Four million a year of a clamping screw that never advances: it stands on a copper bar and turns, and a steel cage climbs it. Heights count from the bar's top.

- The cage is tapped M2.5 × 0.45. Its threads lie between 0.1 and 3.0 mm when open, and 2.9 mm higher when shut.
- A plastic collar of 2.7 mm bore surrounds the screw from 6 to 7 mm. Above it is a bore of 3.8 mm. The screw must not press on the collar.
- A stop catches the screw's top at 11 mm. If it is turned back too far, it must be out of the thread before it gets there.
- Driven from above with a flat blade, 0.6 × 3.5 mm.
- Torque 0.4 Nm, tested at 0.44 Nm; thrust on the bar up to 1,100 N.
- Indoor cabinet air.

The torque decides the steel. At 0.44 Nm the 1.95 mm thread core sees 16T/πd³ ≈ 300 MPa in shear, about 525 MPa equivalent, which would twist mild steel. Boron steel 23MnB4 heads cold and is hardened afterwards; zinc keeps off rust.

The shank is 7.2 mm long, so the head stays 0.2 mm above the collar and all thrust goes into the bar. The thread ends at 6.75 mm, 0.85 mm above the shut cage: nearly two turns to spare.

The tip is a plain pilot, 1.95 mm across and 0.8 mm long. When the screw has risen 2.2 mm, only the pilot is left in the cage, and it turns free. The top is then at 10.9 mm, just under the stop.

The head is 3.7 mm across, to fit the 3.8 mm bore, and takes the full width of the blade in a slot 0.7 mm wide and deep. It is formed in two blows from 2.2 mm wire, with a 0.2 mm radius beneath; the thread is rolled.

The part in CadQuery (millimetres):

```python
"""Screw."""

import cadquery as cq

THREAD, PITCH, BLANK_D = 2.5, 0.45, 2.2
PILOT_D, PILOT_L = 1.95, 0.8
SHANK, HEAD_D, HEAD_H, HEAD_R = 7.2, 3.7, 1.5, 0.2
SLOT_W, SLOT_DEPTH = 0.7, 0.7

top, thread_end, cone = SHANK + HEAD_H, SHANK - PITCH, (THREAD - PILOT_D) / 2
screw = (
    cq.Workplane("XZ")
    .moveTo(0, 0)
    .lineTo(PILOT_D / 2 - 0.1, 0)
    .tangentArcPoint((0.1, 0.1))
    .lineTo(PILOT_D / 2, PILOT_L)
    .lineTo(THREAD / 2, PILOT_L + cone)
    .lineTo(THREAD / 2, thread_end)
    .lineTo(BLANK_D / 2, thread_end)
    .lineTo(BLANK_D / 2, SHANK - HEAD_R)
    .tangentArcPoint((HEAD_R, HEAD_R))
    .lineTo(HEAD_D / 2 - HEAD_R, SHANK)
    .tangentArcPoint((HEAD_R, HEAD_R))
    .lineTo(HEAD_D / 2, top - HEAD_R)
    .tangentArcPoint((-HEAD_R, HEAD_R))
    .lineTo(0, top)
    .close()
    .revolve(360, (0, 0, 0), (0, 1, 0))
)
slot = cq.Workplane("XY", origin=(0, 0, top)).box(HEAD_D + 1, SLOT_W, 2 * SLOT_DEPTH)

result = screw.cut(slot)
```
